Two wire ropes that drive the second stage of a telescopic slide end at one fixed point on the frame, one pulling forward and one back, with up to 1.07 kN each. Both ropes lie on one line, 44.6 from the face of a frame wall and 29 above the ground, and each ends in an M4 stud 35 long that must be adjustable, since the pair sets both the tension and the fork's position. The holder has to fit between the machine's underside at 25 and the slide passing at 34 above the ground, within 96 along the ropes, and 600 are needed a year for dry indoor use.

Only 9 mm of height is free, so the anchor is a flat 8 mm plate of S355, laser-cut and welded to the wall by its edge. It leaves 1 mm under the slide.

An open notch 52 long leaves two ears, each 12 thick. Every stud passes through its ear with a nut on either side, so one rope can be let out as the other is taken in. The notch's open side gives a spanner access to the inner nuts.

The 4.5 holes run lengthwise through the plate's edge, so they are drilled, each from its own end. At the root of an ear, 1,070 N × 10 mm on a section of 8 × 12 gives 56 MPa.

The model, in OpenSCAD:

```openscad
// Rope anchor. Reaches under the slide; a nut on each side of its two ears tensions the ropes and sets the fork's place.
//
// The origin is on the ropes' line, midway between the ears and 29 above the ground; the wall's face is at x = 44.6.

$fn = 96;

RIB_T = 8;
FORK_X = 218;
FORK_HALF = 82;
FLOAT_WASHER_T = 0.8;
SHOULDER_L = 10;
// ground from plate of 10, 10 and 12
CARRIAGE_T = 9;
BAR_T = 9.5;
PAD_T = 11.6;
SHIM_PACK_T = 2.5;
BLOCK_H = 16;
CARRIAGE_X = FORK_X + FORK_HALF + (SHOULDER_L + FLOAT_WASHER_T - CARRIAGE_T) / 2;
BAR_X = CARRIAGE_X + CARRIAGE_T + BLOCK_H;
RACK_X = BAR_X + BAR_T;
WALL_X = RACK_X + BLOCK_H + PAD_T + SHIM_PACK_T;
ROPE_X = BAR_X - 5;
ANCHOR_L = 76;
ANCHOR_EAR = 12;
CLEAR_4 = 4.5;
eps = 0.01;

// A rectangle from edge to edge.
module area(a0, a1, b0, b1, r = 0) {
    offset(r = r)
        translate([a0 + r, b0 + r])
            square([a1 - a0 - 2 * r, b1 - b0 - 2 * r]);
}

difference() {
    linear_extrude(height = RIB_T, center = true)
        difference() {
            area(-4, WALL_X - ROPE_X, -ANCHOR_L / 2, ANCHOR_L / 2);
            area(-10, 10, ANCHOR_EAR - ANCHOR_L / 2, ANCHOR_L / 2 - ANCHOR_EAR, 3);
        }
    rotate([90, 0, 0])
        cylinder(d = CLEAR_4, h = ANCHOR_L + 2 * eps, center = true);
}
```
